- Holds a rack of test tubes and catches spills above an instrument's electronics. Datum: x = 0 and y = 0 at the middle of the tower's face, front negative; z = 0 on the supports; mm.
- Well: x -104 to 133.5, y -135 to -1.5, open on the left behind y = -19 for a drain hose of 6 bore.
- Supports: four round rims at x = -82 and 110, y = -118 and -24, with hollows 14.1 across.
- Rack: foot 199 × 113, top 210 wide from 17 above its base. Its middle belongs at x = 14.5 and its rear edge at y = -16.5, within 1 in all.
- The rack's base at z = 4; free height above the tray to z = 40.
- Full rack 2 kg; spill 100 ml of buffer or alcohol.
- Lifts out by hand, and stands level on a bench for washing. 1,000 a year.

Polypropylene resists buffers and alcohols, and a 2 mm moulding makes basin, seat and drain in one piece.

Ledges 16.5 mm high surround the rack's seat on three sides, with ribs that leave 200 mm for its 199 mm foot. The rack stands on pads 2 mm above the floor. The drain's bore begins about 0.6 mm above the floor, so that much liquid stays, but the rack's foot is clear of it. The spigot leaves from a bay in the rear left corner, through the well's open side.

The tray itself has to be placed too. Under the rear left corner a cross, 13.6 mm across, enters the support's hollow with about 0.25 mm a side. On the right a single blade along y stops it turning without fighting over the distance between them. Two shorter blades in front touch nothing, but let the tray stand level on a bench.

The wall is 32 mm high in front and 25 mm behind.

CAD program (CadQuery, mm):

```python
"""Tray."""

import math
import cadquery as cq

DRAFT = 1
SLIDE_DRAFT = 0.6
POSTS = [(x, y) for y in (-118, -24) for x in (-82, 110)]
THIN = 2
SPIGOT_D = 7
SPIGOT_BORE = 4
SPIGOT_L = 13
COVE = 0.8  # radius of the tray's bottom edges, inside and outside
TRAY_X, TRAY_Y, TRAY_H = (-101.5, 130.5), (-132.5, -2), (32, 25)  # the wall is higher in front
DRAIN_Y = -7.5  # the tray's spigot points left through the notch
SEAT_X, SEAT_Y, BAY_Y, LEDGE_H = (-89, 118), -16, -23, 16.5  # three ledges round the rack's seat
TRAY_PADS, LEDGE_RECESS = (-90.5, -35.5, -21.5, 21.5, 35.5, 90.5), (27, 4, 0.6)
RIB_T, SEAT_RIBS, TRAY_RIBS, TRAY_LUGS, KEY_LUG = 1.4, (-24.5, -124), (-35, -70), (-52,), (-28,)  # one lug is on the left only
PEG_D, PEG_H, PEG_LEAD, PEG_FOOT = 13.6, 5, 3, 10  # the pegs have 0.25 of play a side in the posts' hollows
RIGHT = (1, 0, 0)


def tan(angle):
    return math.tan(math.radians(angle))


def middle(pair):
    return (pair[0] + pair[1]) / 2


def span(pair):
    return pair[1] - pair[0]


def oblong(xs, ys, radius=0):
    """A rectangle between two x and two y."""
    s = cq.Sketch().push([(middle(xs), middle(ys))]).rect(span(xs), span(ys)).reset()
    return s.vertices().fillet(radius).reset() if radius else s


TRAY_RIM = cq.Plane((0, TRAY_Y[0], TRAY_H[0]), RIGHT, (0, -span(TRAY_H), span(TRAY_Y)))


def tray_ledges(inset=0):
    """The side and rear ledges, or with an inset what is cored out of them from below; a bay at the left leads to the drain."""
    sides = (TRAY_Y[0], BAY_Y)
    plans = (((TRAY_X[0], SEAT_X[0]), sides), ((SEAT_X[1], TRAY_X[1]), sides), ((SEAT_X[0], TRAY_X[1]), (SEAT_Y, TRAY_Y[1])))
    return (
        cq.Workplane("XY")
        .placeSketch(*[oblong(*[(low + inset, high - inset) for low, high in plan]) for plan in plans])
        .extrude(LEDGE_H - inset, taper=DRAFT)
    )


def tray_body(inset=0):
    """The tray's outside, or with an inset its inside; z = 0 is its underside."""
    lean = (TRAY_H[0] - inset) * tan(DRAFT) + inset
    body = (
        cq.Workplane("XY", origin=(0, 0, inset))
        .placeSketch(oblong((TRAY_X[0] + lean, TRAY_X[1] - lean), (TRAY_Y[0] + lean, TRAY_Y[1] - lean), COVE + 0.2))
        .extrude(TRAY_H[0] + 1, taper=-DRAFT)
    )
    if inset:
        recess = cq.Workplane(
            "XY", origin=(middle(SEAT_X), middle((SEAT_Y, TRAY_Y[1])), LEDGE_H - LEDGE_RECESS[2])
        ).box(*LEDGE_RECESS, centered=(True, True, False))
        body = body.cut(tray_ledges()).union(recess)
    else:
        body = body.cut(cq.Workplane(TRAY_RIM).rect(600, 600).extrude(50))
    return body.edges("<Z").fillet(COVE)


DRAIN_Z = THIN + SPIGOT_BORE / 2 + 0.3


def tray_spigot(d, inward):
    """The tray's spigot or its bore, from the tip to so far past the wall's outside"""
    length = SPIGOT_L + inward
    radii = (d / 2 - length * tan(DRAFT), d / 2)
    tip = cq.Vector(TRAY_X[0] - SPIGOT_L, DRAIN_Y, DRAIN_Z)
    cone = cq.Solid.makeCone(*(radii if d == SPIGOT_D else radii[::-1]), length, tip, cq.Vector(*RIGHT))
    return cq.Workplane(obj=cone)


def tray_rib(proud, high, thick=RIB_T, slope=0):
    """A rib that stands out along x from a wall at x = 0."""
    rib = (
        cq.Workplane("XY")
        .placeSketch(oblong((-1, proud), (-thick / 2, thick / 2)))
        .extrude(high, taper=SLIDE_DRAFT)
    )
    return rib.faces(">Z").edges(">X").chamfer(slope) if slope else rib


def tray_peg(length):
    """A blade along y, with a lead-in at each end"""
    return (
        cq.Workplane("XY")
        .rect(RIB_T, length)
        .extrude(-PEG_H, taper=SLIDE_DRAFT)
        .faces("<Z")
        .edges("|X")
        .chamfer(PEG_LEAD)
    )


def on_both_sides(xs, ys):
    """Places on the left and right of the tray, each looking inward."""
    return [(x, y, turn) for x, turn in zip(xs, (0, 180)) for y in ys]


def make_tray():
    walls, lug = (TRAY_X[0] + THIN + 0.3, TRAY_X[1] - THIN - 0.3), tray_rib(3.5, 8.5, THIN)
    tray = (
        tray_body()
        .union(tray_spigot(SPIGOT_D, 1.5))
        .cut(tray_body(THIN))
        .cut(tray_spigot(SPIGOT_BORE, 3.5))
        .cut(tray_ledges(THIN))
    )
    pads = (  # pads that set the rack
        cq.Workplane("XY", origin=(0, 0, THIN))
        .pushPoints([(middle(SEAT_X) + x, y) for x in TRAY_PADS for y in (TRAY_Y[0] + THIN + 1.5, SEAT_Y - 0.8)])
        .rect(5, 3)
        .extrude(2, taper=DRAFT)
    )
    tray = tray.union(pads)
    for xs, ys, z, rib in ((SEAT_X, SEAT_RIBS, THIN, tray_rib(3.5, LEDGE_H - THIN)), (SEAT_X, SEAT_RIBS, THIN, tray_rib(7, 1.5)),
                           (walls, TRAY_RIBS, LEDGE_H, tray_rib(2.5, 9.5, slope=2.2)), (walls, TRAY_LUGS, LEDGE_H, lug), (walls[:1], KEY_LUG, LEDGE_H, lug)):
        for x, y, turn in on_both_sides(xs, ys):
            tray = tray.union(rib.rotate((0, 0, 0), (0, 0, 1), turn).translate((x, y, z)))
    blade = tray_peg(PEG_D)
    cross = blade.union(blade.rotate((0, 0, 0), (0, 0, 1), 90))
    for post, peg in zip(POSTS[2:], (cross, blade)):  # a cross and a blade locate it in the rear posts
        tray = tray.union(peg.translate((*post, 0)))
    for post in POSTS[:2]:  # two free ones let it stand level on a bench
        tray = tray.union(tray_peg(PEG_FOOT).translate((*post, 0)))
    return tray


result = make_tray()
```
